To know where a robot's arm points, we read a three-turn potentiometer that is geared to the arm's pan gear. Design the gear on the potentiometer's shaft.

The pan gear is steel, with 60 teeth of module 1.5 and 20°, 7 mm wide, and swings through 340°. The shafts are 67.5 mm apart. Take the pan gear's upper face as zero and measure downward: the potentiometer's 6 mm shaft comes from above and ends at 13 mm. It has a flat, 2 mm from its centre, between 1 and 13 mm. A guard's floor lies at 18 mm.

The load is only the potentiometer's own friction, but the gear must never slip round on its shaft. It gets no regular grease. It sits under a closed cover; ten a year.

With 67.5 mm between shafts, a 60-tooth gear of module 1.5 needs a partner of 30 teeth. The arm's 340° become 680°, or 1.9 turns, inside the potentiometer's three.

There is almost no load, so the gear is acetal, which runs dry against steel. It is turned, reamed to 6 mm and hobbed over the same 7 mm width as its partner.

A hub below the teeth, 22 mm across and 6.5 mm long, carries an M4 set screw that bears on the shaft's flat, so the gear can't turn on it. The screw sits 10.25 mm down, well within the flat. The hub's size comes from the thread: its wall is 8 mm thick, which gives the screw a long hold in a soft plastic. At 13.5 mm the hub covers the shaft's end and stays 4.5 mm above the guard's floor.

CAD program (CadQuery, mm):

```python
"""Sensor gear, drawn upside down: z = 0 is level with the upper face of the pan gear's teeth, and +z points down in the robot."""

import math
import cadquery as cq

LEAD = 0.5  # lead-in chamfer of seats and shaft ends
MODULE, PINION_TEETH, GEAR_W, BACKLASH = 1.5, 30, 7, 0.08
PINION_HUB, PINION_HUB_L = 22, 6.5
PINION_SET = GEAR_W + PINION_HUB_L / 2
BORE = 6


def tooth_gaps(teeth):
    """The gaps of an involute spur gear, 20 degrees, with a tooth on +x."""
    pitch = MODULE * teeth / 2
    base, root, tip = pitch * math.cos(math.radians(20)), pitch - 1.25 * MODULE, pitch + 1.1 * MODULE
    involute = lambda r: math.tan(math.acos(base / r)) - math.acos(base / r)
    half = lambda r: (math.pi * MODULE / 2 + BACKLASH) / (2 * pitch) + involute(r) - involute(pitch)
    start = max(base + 0.05, pitch - MODULE)
    flank = [(r * math.cos(half(r)), r * math.sin(half(r))) for r in (start + (tip - start) * k / 4 for k in range(5))]
    floor = (root, flank[0][1] - 0.15 * MODULE)
    opposite = [(x, -y) for x, y in reversed(flank)]
    gap = (
        cq.Workplane("XY")
        .moveTo(*floor)
        .lineTo(*flank[0])
        .spline(flank[1:], includeCurrent=True)
        .lineTo(*opposite[0])
        .spline(opposite[1:], includeCurrent=True)
        .lineTo(floor[0], -floor[1])
        .close()
        .extrude(GEAR_W)
        .val()
    )
    return (
        cq.Workplane("XY")
        .polarArray(0, 180 / teeth, 360, teeth)
        .eachpoint(lambda loc: gap.moved(loc), combine=False)
    )


gear = (
    cq.Workplane("XY")
    .circle(MODULE * (PINION_TEETH + 2) / 2)
    .extrude(GEAR_W)
    .edges("%CIRCLE")
    .chamfer(LEAD)
    .faces(">Z")
    .workplane()
    .circle(PINION_HUB / 2)
    .extrude(PINION_HUB_L)
    .faces(">Z")
    .workplane()
    .hole(BORE)
    .faces(">Z")
    .edges()
    .chamfer(LEAD)
    .faces("<Z")
    .edges(cq.selectors.RadiusNthSelector(0))
    .chamfer(LEAD)
)
gear = gear.cut(tooth_gaps(PINION_TEETH))

# set screw on the shaft's flat
set_screw = cq.Workplane("YZ", origin=(0, 0, PINION_SET)).circle(4 / 2).extrude(PINION_HUB)

result = gear.cut(set_screw)
```
